Each axis of a small robot finds its zero when something on the moving saddle interrupts a slotted optical switch on the bed. Design that something. Datum: y across the axis, z up from the rail's seat, x along the axis from the saddle's middle.
- Switch: slot 3 wide, middle y 32, open at the top, from z 5 to 14.
- Saddle: flat underside at z 28, M3 threads at x 25 and 33, y 25.5.
- It enters at up to 500 mm/s, with its edge toward negative x first, and must not touch the switch.
- With that edge at x 21, the saddle's buffer touches the end of the axis 2 mm after the edge reaches the beam.
- It must block light and keep its shape when knocked in assembly.
- 2,400 a year, four to a machine.

An angle does this: a foot under the saddle and a blade hanging into the slot. It is laser-cut from 1 mm DC01 with one bend and zinc plated. Steel is opaque and stiff at this thickness.

The 1 mm blade runs in the middle of the 3 mm slot, with 1 mm of air each side for errors in bending and fitting. It ends at z 8.5, so it dips 5.5 into the slot and stays 3.5 off the floor.

The blade is 16 wide along the travel. It never comes out at the far side, so the beam stays covered until the saddle turns back, and a filtered input can't miss it. But the buffer is only 2 mm further on: at 500 mm/s that leaves 2 / 500 = 4 ms to see the signal and stop. The axis must therefore seek its zero slowly; at 20 mm/s it has 100 ms. The same width gives the foot room for both screws, which stop it from turning.

The part in build123d (millimetres):

```python
"""Home flag."""

import math
from build123d import *

CLEARANCE = {3: 3.4, 4: 4.5, 5: 5.5, 6: 6.6, 8: 9}
SWITCH_Y = 32
BLOCK_TOP = 28
FLAG_X, FLAG_T, FLAG_LOW, FLAG_FOOT, FLAG_SCREWS = (21, 37), 1, 8.5, 22, [(25, 25.5), (33, 25.5)]
UP = (0, 0, 1)
HANGS = (Align.CENTER, Align.CENTER, Align.MAX)


def facing(way, points):
    """Places on a face that looks this way."""
    return [Location(Plane(point, z_dir=way)) for point in points]


def outline(*points, mode=Mode.ADD):
    """A polygon of the open sketch, whichever way it runs."""
    area = sum(a[0] * b[1] - a[1] * b[0] for a, b in zip(points, points[1:] + points[:1]))
    Polygon(*(points if area > 0 else points[::-1]), align=None, mode=mode)


def near(sketch, *points):
    return [min(sketch.vertices(), key=lambda v: math.dist((v.X, v.Y), point)) for point in points]


def plain_holes(d, places, depth):
    with Locations(*places):
        Cylinder(d / 2, depth, align=HANGS, mode=Mode.SUBTRACT)


def clear_holes(size, places, depth):
    plain_holes(CLEARANCE[size], places, depth)


def angle_section(corner, legs, t, radius):
    """A bent strip in section: its outer corner, and how far each leg runs from there."""
    (x, y), (a, b) = corner, legs
    u, v = math.copysign(t, a), math.copysign(t, b)
    with BuildSketch() as section:
        outline((x, y), (x + a, y), (x + a, y + v), (x + u, y + v), (x + u, y + b), (x, y + b))
        fillet(near(section, (x + u, y + v)), radius)
        fillet(near(section, (x, y)), radius + t)
    return section.sketch


def on_top(points, z):
    return facing(UP, [(x, y, z) for x, y in points])


edge = SWITCH_Y + FLAG_T / 2
with BuildPart() as flag:
    with BuildSketch(Plane.YZ.offset(FLAG_X[0])):
        add(angle_section((edge, BLOCK_TOP), (FLAG_FOOT - edge, FLAG_LOW - BLOCK_TOP), FLAG_T, FLAG_T))
    extrude(amount=FLAG_X[1] - FLAG_X[0])
    clear_holes(3, on_top(FLAG_SCREWS, BLOCK_TOP), FLAG_T)

result = flag.part
```
